We need the axle that turns the single drive wheel of a 1.2 t pallet stacker, 300 a year. Positions are in mm from the wheel's middle plane, positive into the gear case. A hub from -48 to -2 has a 1:10 tapered bore, 29.4 at its inner end, and is held by an M20 x 1.5 nut. A 30 mm lip seal runs from 5 to 12. Two 30206 taper roller bearings have their inner rings at 16.25 to 32.25 and 104 to 120. Between them sits a shrunk crown wheel, bore 32, from 54 to 98, and a spacer fills the 6 from there to the far ring. Hub and crown wheel each take an 8 mm key. The wheel bears 8.5 kN, double that over floor lips; the drive gives 247 Nm and the brake 383. The gears run in oil.

The wheel overhangs its bearing, so bending decides the diameter. The near bearing's load line lies about 29 from the wheel's plane: 8.5 kN gives 247 Nm and 93 MPa in a 30 shaft, or 186 over a lip, reversing at every turn. That calls for 42CrMo4, turned, hardened and ground.

A 38 shoulder between the near bearing and the crown wheel locates both. Its corner with the near bearing's seat lies almost where the bending peaks: a sharp one can triple the 180 MPa or so that a lip causes there to some 540, more than the 500 or so that 42CrMo4 stands in reversal. So the corner has a 0.8 radius, which the bearing's 1 mm chamfer clears and which keeps the peak under 400. The crown seat is 32.05, larger than the 30.02 bearing seats, so the wheel slides freely over the far one before it grips.

Outboard, the 1:10 cone removes all play from the hub. At 200 Nm the nut pulls with about 60 kN, and with a friction of 0.12 the cone alone carries some 570 Nm against the brake's 383. For that the hub needs room, as the pull moves it about 0.3 up the cone. If the 30.02 seat began right at the hub's end, the chamfer in the hub's mouth would leave only 0.2 before it landed on the step. The cone would then carry some 340 Nm, less than the brake gives, and the same square step would cut the seal's lip as the shaft is pushed through. So the cone runs on from -2 to 0, where it is 29.6 across, and the shaft rises from there to 30.02 at 15 degrees, over 0.8. Tape covers the edges of the hub's keyseat while the lip passes them. The thread's relief, 17.7 across, sees 244 MPa from that pull. Both keyseats are 40 long, and 4 deep at their middle.

The part in build123d (millimetres):

```python
"""Wheel shaft. z runs from the threaded end toward the gear case; the wheel's middle plane is at z = 74."""

import math
from build123d import *

CLEAR = {3: 3.4, 4: 4.5, 5: 5.5, 6: 6.6, 8: 9, 10: 11, 12: 13.5, 16: 17.5}
KEY = {5: (5, 3, 16), 6: (6, 3.5, 20), 8: (7, 4, 40)}  # DIN 6885 by width: height, depth in the shaft, length
LEAD_IN = 0.5
TAPER, NO_CONE = 0.1, (None, 0)  # 1:10, as on the shaft ends of DIN 1448
SEAL_BORE, SEAL_LEAD_IN = 50, 2  # a bore of this size would get a longer lead-in; this shaft has none
RIGHT = (1, 0, 0)
CROWN_HUB = 44
HUB_SEAT, HUB_THREAD = 29.4, (20, 1.5)  # the nut, at 200 N m, draws the hub on with 60 kN: given room to travel, the cone then carries 570 N m, and the brake gives 383
CONE_RUN = 2  # the cone runs on past the hub, which the nut draws 0.3 up it
CONE_END = HUB_SEAT + TAPER * CONE_RUN
SEAL_RAMP, SEAT_RADIUS = 15, 0.8  # degrees, from the cone up to the 30.02 seat; and the corner where that seat meets the shoulder
WHEEL_SHAFT = dict(steps=[(HUB_THREAD[0], 28), (CONE_END, 44 + CONE_RUN), (30.02, 34.25 - CONE_RUN), (38, 21.75), (32.05, CROWN_HUB), (30.02, 23.25)], grooves=[(24, 4, 17.7)], cone=(CONE_END, 72 + CONE_RUN))
CUT = Mode.SUBTRACT


def level(z):
    return Plane.XY.offset(z)


def side(x):
    """Sketch in y and z; extrudes toward +x."""
    return Plane.YZ.offset(x)


def rect(u0, u1, v0, v1, radius=0):
    return [(u0, v0, radius), (u1, v0, radius), (u1, v1, radius), (u0, v1, radius)]


def contour(corners, radii, closed=True):
    """Straight lines through the corners, each rounded to its radius."""
    stretches = []
    for k, (corner, radius) in enumerate(zip(corners, radii)):
        back, on = ((corners[n % len(corners)] - corner).normalized() for n in (k - 1, k + 1))
        if radius:
            half = math.radians(back.get_angle(on)) / 2
            crown = corner + (back + on).normalized() * (radius / math.sin(half) - radius)
            stretches.append([corner + back * radius / math.tan(half), crown, corner + on * radius / math.tan(half)])
        else:
            stretches.append([corner])
    edges = []
    for k, stretch in enumerate(stretches):
        if len(stretch) == 3:
            edges.append(Edge.make_three_point_arc(*stretch))
        if closed or k + 1 < len(stretches):
            edges.append(Edge.make_line(stretch[-1], stretches[(k + 1) % len(stretches)][0]))
    return Wire(edges)


def outline(plane, points):
    """A sketch through corners (u, v) or (u, v, radius)."""
    with BuildSketch(plane) as sketch:
        add(Face(contour([Vector(*p[:2]) for p in points], [sum(p[2:]) for p in points])))
    return sketch.sketch


def discs(plane, d, centres, depth, mode=Mode.ADD):
    with BuildSketch(plane) as sketch:
        with Locations(*centres):
            Circle(d / 2)
    extrude(sketch.sketch, amount=depth, dir=plane.z_dir, mode=mode)


def disc(plane, d, depth, mode=Mode.ADD):
    discs(plane, d, [(0, 0)], depth, mode)


def spin(profile, place=Location(), mode=Mode.ADD):
    """Revolves (radius, z) about the z axis of a place."""
    revolve(outline(Plane(place * Plane.XZ.location), profile), axis=Axis.Z.located(place), mode=mode)


def flank(steps, way, cone=NO_CONE):
    """(radius, z) along a stepped outside (way 1) or bore (way -1), with a lead-in at open ends and on steps over 1 high; screw-size bores are only deburred."""
    points, z = [], 0
    for k, (d, length) in enumerate(steps):
        for end, inward, n in ((z, 1, k - 1), (z + length, -1, k + 1)):
            exposed = (way > 0 or d > CLEAR[12]) and (not 0 <= n < len(steps) or way * (d - steps[n][0]) > 4 * LEAD_IN)
            corner = [(d / 2 - way * LEAD_IN, end), (d / 2, end + inward * (SEAL_LEAD_IN if d == SEAL_BORE else LEAD_IN))][::inward] if exposed else [(d / 2, end)]
            points += [(r - TAPER / 2 * abs(height - cone[1]) * (d == cone[0]), height) for r, height in corner]
        z += length
    return points


def length_of(sizes, steps=None):
    return sum(length for _, length in sizes["steps"][:steps])


def turn(steps, bores=None, grooves=(), recesses=(), cone=NO_CONE):
    spin(flank(steps, 1, cone) + flank(bores or [(0, sum(length for _, length in steps))], -1, cone)[::-1])
    for z, width, d in grooves:
        spin(rect(d / 2, max(steps)[0], z, z + width), mode=CUT)
    for z, width, d in recesses:
        disc(level(z), d, width, CUT)


def cut_keyseat(d, width, z):
    with BuildSketch(side(d / 2 - KEY[width][1])) as seat:
        with Locations((0, z)):
            SlotOverall(KEY[width][2], width, rotation=90)
    extrude(seat.sketch, amount=width, dir=RIGHT, mode=CUT)


HUB_GRIP = WHEEL_SHAFT["steps"][1][1] - CONE_RUN
SHAFT_KEYS = [(HUB_SEAT - TAPER * HUB_GRIP / 2, length_of(WHEEL_SHAFT, 1) + HUB_GRIP / 2), (32, length_of(WHEEL_SHAFT, 4) + CROWN_HUB / 2)]  # seat diameter, z

with BuildPart() as shaft:
    turn(**WHEEL_SHAFT)
    foot, start, end = CONE_END / 2, length_of(WHEEL_SHAFT, 2), length_of(WHEEL_SHAFT, 3)  # the near bearing's seat runs from start to end
    spin([(foot, start), (foot + 1, start - 1), (foot + 1, start + 1 / math.tan(math.radians(SEAL_RAMP)))], mode=CUT)
    corners = shaft.edges().filter_by(GeomType.CIRCLE).filter_by_position(Axis.Z, end - 0.01, end + 0.01)
    fillet(corners.sort_by(SortBy.RADIUS)[0], SEAT_RADIUS)
    for d, z in SHAFT_KEYS:
        cut_keyseat(d, 8, z)

result = shaft.part
```
